Blue light boards under a warehouse robot's deck should make the slot round its nose glow evenly, without single bright dots. This part forms the slot's roof on one side of the centre line, and a second one does so on the other. From the robot's centre, x negative forward, pillars with M3 threads hang at (-299, 47), (-278, 186) and (-128, 192) and end 4.4 mm below the boards. A scanner's cap, 62 mm in diameter at (-302, 0), comes up through the roof when the deck is lowered. Outside, the roof must stay 7 mm within the body's outline, which is 250 mm from the centre line at the flank, bowed R1200 in front to x = -352, with R55 corners. Inside it should cover the top of a 3 mm wall. At the foot, the wall's face is straight across at x = -250 for 48 mm to each side of the centre line, and from there runs back at 45 degrees, with R50 corners; the slot ends at x = -48. There is no load. Total: 800 a year.

The task is to spread light over a flat area, so I cut the part from 3 mm blue opal acrylic sheet. The laser leaves a clean edge and needs no tool. Because the sheet is flat and the slot symmetrical, the other side gets the same part turned over.

The outer edge follows the body 7.5 mm inside its outline. The inner edge runs parallel to the 45 degree wall, 8 mm behind its face at the foot, so the roof covers the wall's top edge and little light leaks past.

At the centre line the part stops 1 mm short, which leaves a 2 mm joint between the two. Each has half of a 72 mm opening for the scanner's cap; the 5 mm of space all round lets the deck come down without touching the scanner.

Three 3.4 mm holes carry it on the pillars. They are spread to the front, the corner and the long arm beside the wall. The arm's last 80 mm hang free behind the third hole, but they taper from 84 mm to 4 mm in width and bear only their own weight, so they sag by less than 0.1 mm.

The part in build123d (millimetres):

```python
"""Diffuser. One half of the slot's roof; the other half is the same, turned over."""

import functools
import math
from build123d import *

HALF_L = 370
HALF_W = 250
BOW_R, CORNER_R = 1200, 55  # in plan; the rear is like the front
SLOT_END = -48
SEAM = 1
RIM_FRONT = 352
LINER_NOSE = -250
SCANNER_HEAD = 72
FRONT_SCANNER_X = -302
DIFFUSER_T = 3
DIFFUSER_IN = 7.5
DIFFUSER_SCREWS = [(-299, 47), (-278, 186), (-128, 192)]
CLEAR = {3: 3.4, 4: 4.5, 5: 5.5, 6: 6.6, 8: 9}  # clearance holes


def bow_x(y, inset=0, half_l=HALF_L):
    """Where the bowed end lies at y."""
    return half_l - BOW_R + math.sqrt((BOW_R - inset) ** 2 - y * y)


def holes(points, d):
    """Round openings, for a sketch that is being built."""
    with BuildSketch() as sketch:
        with Locations(*points):
            Circle(d / 2)
    return sketch.sketch


def end_path(x0, half_l, inset=0):
    """The outline of one end, from x0 on the flank at -y round the end at +x to x0 on the other flank."""
    y = HALF_W - CORNER_R
    x = bow_x(y, CORNER_R, half_l)
    w, r, k = HALF_W - inset, CORNER_R - inset, (BOW_R - inset) / (BOW_R - CORNER_R)
    tx, ty = half_l - BOW_R + (x - half_l + BOW_R) * k, y * k
    with BuildLine() as path:
        Line((x0, -w), (x, -w))
        RadiusArc((x, -w), (tx, -ty), -r)
        ThreePointArc((tx, -ty), (half_l - inset, 0), (tx, ty))
        RadiusArc((tx, ty), (x, w), -r)
        Line((x, w), (x0, w))
    return path.wire()


@functools.cache
def plan(inset, front=HALF_L):
    """The body's outline from above, drawn in by inset."""
    with BuildSketch() as sketch:
        with BuildLine():
            add(end_path(0, HALF_L, inset))
            add(end_path(0, front, inset).rotate(Axis.Z, 180))
        make_face()
    return sketch.sketch


def vee(back=0):
    """The wedge behind the scanner's 270 degree field."""
    apex = SLOT_END - HALF_W + back * math.sqrt(2)
    with BuildSketch() as wedge:
        nose, far = LINER_NOSE + back, HALF_W + 60
        Polygon((nose, nose - apex), (nose, apex - nose), (apex + far, -far), (apex + far, far), align=None)
        fillet(wedge.vertices().group_by(Axis.X)[0], 50 - back)
    return wedge.sketch


with BuildPart() as diffuser:
    with BuildSketch() as outline:
        add(plan(DIFFUSER_IN, RIM_FRONT))
        add(vee(8), mode=Mode.SUBTRACT)
        with Locations((SLOT_END, SEAM)):
            Rectangle(HALF_L, HALF_W, align=(Align.MAX, Align.MIN), mode=Mode.INTERSECT)
        add(holes([(FRONT_SCANNER_X, 0)], SCANNER_HEAD), mode=Mode.SUBTRACT)  # the scanner's cap reaches up through it
        add(holes(DIFFUSER_SCREWS, CLEAR[3]), mode=Mode.SUBTRACT)
    extrude(amount=DIFFUSER_T)

result = diffuser.part
```
